- Houses and cools a motor speed controller on a drone's arm, in the rotor's downwash and in wash spray.
- Datum: centre of the case's footprint on the base plate's top; +x toward the motor.
- Base plate: flat, with M3 clearance holes at (±46.5, ±17). It carries a foam seal 3.6 mm wide and 2 mm thick, to be squeezed by about a third.
- Controller: 36 mm wide, 9 mm high, x = -30.5 to 39.5, with a 22 mm nose to x = 47. It is bonded by its top.
- Three motor pins enter along x at y = 0 and ±7.3, z = 13, through bought grommets for a 6.2 mm hole in a 3 mm wall. The plug's face stands at x = 52.5; the grommet's flange is 1 mm.
- A plastic hood sits over the inboard end, with screw bosses at (-35.5, ±8).
- 800 a year.

Heat has to leave through the top, so the controller is bonded to the roof and the fins stand right above it. Aluminium 6061 conducts well, and at 800 a year I mill it from solid rather than pay for a casting die.

The case is 103 x 44 mm, with 3 mm walls to suit the grommets and a 2.5 mm roof. Eight fins, 6 mm high and 72 mm long, add 8 x 2 x 6 x 72 = 6,900 mm² of surface. Their 3 mm gaps suit a standard cutter.

The pocket's corners have a 3.2 mm radius for a 6 mm cutter. Solid corners carry the four M3 threads outside the seal. A rebate 1.3 mm deep inside the rim takes the outer half of the foam's width. The rim itself lands on the base, so that half of the 2 mm foam is always squeezed by 35%, however hard the screws are turned.

Two holes in the roof let the hood be screwed on from inside, before the controller's bonding silicone covers and seals them.

The model, in build123d:

```python
"""Controller case. The origin lies where the motor's axis meets the arm tube's; the brief's datum is at (-115.5, 0, 22) here. The rim seats on the base, and so sets the gasket's squeeze. The silicone that bonds the controller in also seals the hood's two screws."""

from collections import namedtuple
from build123d import *

SIDES = (-1, 1)
UP = (0, 0, 1)
PITCH = {3: 0.5, 4: 0.7, 5: 0.8, 6: 1, 8: 1.25, 10: 1}  # M10 is fine
Bush = namedtuple("Bush", "bore hole rim t")  # a cable grommet
Bore = namedtuple("Bore", "at along d depth thread")  # thread: the tapped length, 0 in a plain hole


def plain(at, along, d, depth):
    return Bore(at, along, d, depth, 0)


def tapped(at, along, m, length, blind=False):
    return Bore(at, along, m, length + 3 * PITCH[m] * blind, length)


TUBE_D = 40
PHASE_Z = 35
PHASE_Y = (-7.3, 0, 7.3)
PHASE_BUSH = Bush(4.6, 6.2, 7, 1)
ESC_ENDS, ESC_W, ESC_TOP, ESC_WALL, ESC_ROOF, ESC_R = (-167, -64), 44, 41, 3, 38.5, 2
ESC_BASE_Z, ESC_BASE_T = TUBE_D / 2, 2
ESC_Z = ESC_BASE_Z + ESC_BASE_T
FINS, FIN_T, FIN_GAP, FIN_TOP, FIN_ENDS = 8, 1.7, 3, 47, (-140, -68)
ESC_SCREWS = [(x, s * 17) for x in (ESC_ENDS[0] + 5, ESC_ENDS[1] - 5) for s in SIDES]
ESC_BOSS, ESC_POCKET_R = 9.5, 3.2
ESC_REBATE = (2, 1.3)
HOOD_SCREWS = [(16, s * 8) for s in SIDES]


def rod(at, along, d, length, mode=Mode.ADD):
    with Locations(Plane(at, z_dir=along)):
        Cylinder(d / 2, length, align=(Align.CENTER, Align.CENTER, Align.MIN), mode=mode)


def block(xs, ys, zs, mode=Mode.ADD):
    with Locations((min(xs), min(ys), min(zs))):
        Box(*(abs(b - a) for a, b in (xs, ys, zs)), align=Align.MIN, mode=mode)


def drill(holes):
    """Plain and tapped holes; a thread is drawn at its major diameter."""
    for hole in holes:
        rod(hole.at, hole.along, hole.d, hole.thread or hole.depth, Mode.SUBTRACT)
        if 0 < hole.thread < hole.depth:
            rod(hole.at, hole.along, hole.d - PITCH[hole.d], hole.depth, Mode.SUBTRACT)


ESC_X, ESC_L = sum(ESC_ENDS) / 2, ESC_ENDS[1] - ESC_ENDS[0]
FIN_Y = [(k - (FINS - 1) / 2) * (FIN_T + FIN_GAP) for k in range(FINS)]
ESC_SCREW_HOLES = [tapped((x, y, ESC_Z), UP, 3, 8, blind=True) for x, y in ESC_SCREWS]
ESC_HOOD_HOLES = [plain((ESC_ENDS[0] + x, y, ESC_ROOF), UP, 3.1, ESC_TOP - ESC_ROOF) for x, y in HOOD_SCREWS]
ESC_PHASE_HOLES = [plain((ESC_ENDS[1], y, PHASE_Z), (-1, 0, 0), PHASE_BUSH.hole, ESC_WALL + 1) for y in PHASE_Y]


def controller_pocket(grow=0):
    with BuildSketch() as pocket:
        with Locations((ESC_X, 0)):
            Rectangle(ESC_L - 2 * ESC_WALL, ESC_W - 2 * ESC_BOSS)
            Rectangle(ESC_L - 2 * ESC_BOSS, ESC_W - 2 * ESC_WALL)
        fillet(pocket.vertices(), ESC_POCKET_R)
        if grow:
            offset(amount=grow)
    return pocket.sketch


with BuildPart() as case:
    with BuildSketch(Plane.XY.offset(ESC_Z)):
        with Locations((ESC_X, 0)):
            RectangleRounded(ESC_L, ESC_W, ESC_R)
    extrude(amount=ESC_TOP - ESC_Z)
    for grow, depth in ((0, ESC_ROOF - ESC_Z), ESC_REBATE):
        extrude(Pos(0, 0, ESC_Z) * controller_pocket(grow), depth, dir=UP, mode=Mode.SUBTRACT)
    for y in FIN_Y:
        block(FIN_ENDS, (y - FIN_T / 2, y + FIN_T / 2), (ESC_TOP, FIN_TOP))
    drill(ESC_SCREW_HOLES + ESC_HOOD_HOLES + ESC_PHASE_HOLES)

result = case.part
```
